A gripper's ball screw, 920 mm between its end bearings, turns at 3,000 rpm and needs a support in the middle so that it doesn't whirl. This part holds the middle bearing, a 6004 (20 x 42 x 12 mm), under a flat plate whose underside lies 33 mm above the screw's axis. The plate has two M6 threads, 65 mm to either side of the axis, reached from below. Two sensors stick out of the plate's underside, in line with the threads, and limit the width to 96 mm on each side; jaw plates pass 42 mm below the axis. The end bearings fix the screw lengthwise. Side loads stay under 200 N. Each robot has one, so 300 a year.

The load is small; what counts is a bore in the right place that doesn't fight the end bearings. The 42 mm bore is therefore an H7 fit, in which the outer ring can slide. It goes right through 20 mm of thickness, so the 12 mm bearing finds its place along it.

Round the bore is an eye of 28 mm radius. That leaves 7 mm of wall and ends 14 mm above the jaw plates. A leg as wide as the eye rises to a foot, 148 mm long and 14 mm thick, which reaches both threads and ends 22 mm short of the sensors. Its screws go in from below, beside the eye, where a key has free access. Radii of 10 mm join leg and foot.

I mill it from 6061-T6 flat bar: the outline and bore from one side, the foot's face in a second set-up. It is tumbled and anodised.

The model, in CadQuery:

```python
"""Screw hanger. The screw's axis is Z, and +Y points up to the plate."""

import cadquery as cq

LEAD = 1  # lead-in chamfer
SNUG = 0.01  # added to the bore: about the middle of H7
CLEAR = {3: 3.4, 4: 4.5, 5: 5.5, 6: 6.6, 8: 9, 10: 11, 12: 13.5, 16: 17.5, 20: 22}  # ISO 273
GRIP_NECK = (100, 25, 125)
CENTRE_PLATE = (240, 340, 20)
SCREW_Z = -178
MIDDLE_BEARING = (20, 42, 12)
HANGER = (28, 148, 14, 20)  # radius, the foot's length and height, thickness
HANGER_SCREWS = [(0, -65), (0, 65)]  # in line with the plate's two threads
HANGER_TOP = -GRIP_NECK[2] - CENTRE_PLATE[2] - SCREW_Z

HANGER_FOOT = cq.Plane(origin=(0, HANGER_TOP, -HANGER[3] / 2), xDir=(0, 0, 1), normal=(0, 1, 0))


def hanger_blank():
    (r, long, high, thick), top = HANGER, HANGER_TOP
    return (
        cq.Workplane("XY")
        .moveTo(-r, 0)
        .threePointArc((0, -r), (r, 0))
        .lineTo(r, top - high)
        .lineTo(long / 2, top - high)
        .lineTo(long / 2, top)
        .lineTo(-long / 2, top)
        .lineTo(-long / 2, top - high)
        .lineTo(-r, top - high)
        .close()
        .extrude(-thick)
        .edges("|Z")
        .filter(lambda e: abs(e.Center().y - top + high) < 0.1 and abs(e.Center().x) < r + 1)
        .fillet(10)
    )


bore = MIDDLE_BEARING[1] + SNUG  # H7: the bearing floats, as the end bearings place the screw

hanger = (
    hanger_blank()
    .faces(">Z")
    .workplane(origin=(0, 0, 0))
    .cskHole(bore, bore + 2 * LEAD, 90)
    .copyWorkplane(cq.Workplane(HANGER_FOOT))
    .pushPoints(HANGER_SCREWS)
    .hole(CLEAR[6])
)

result = hanger
```
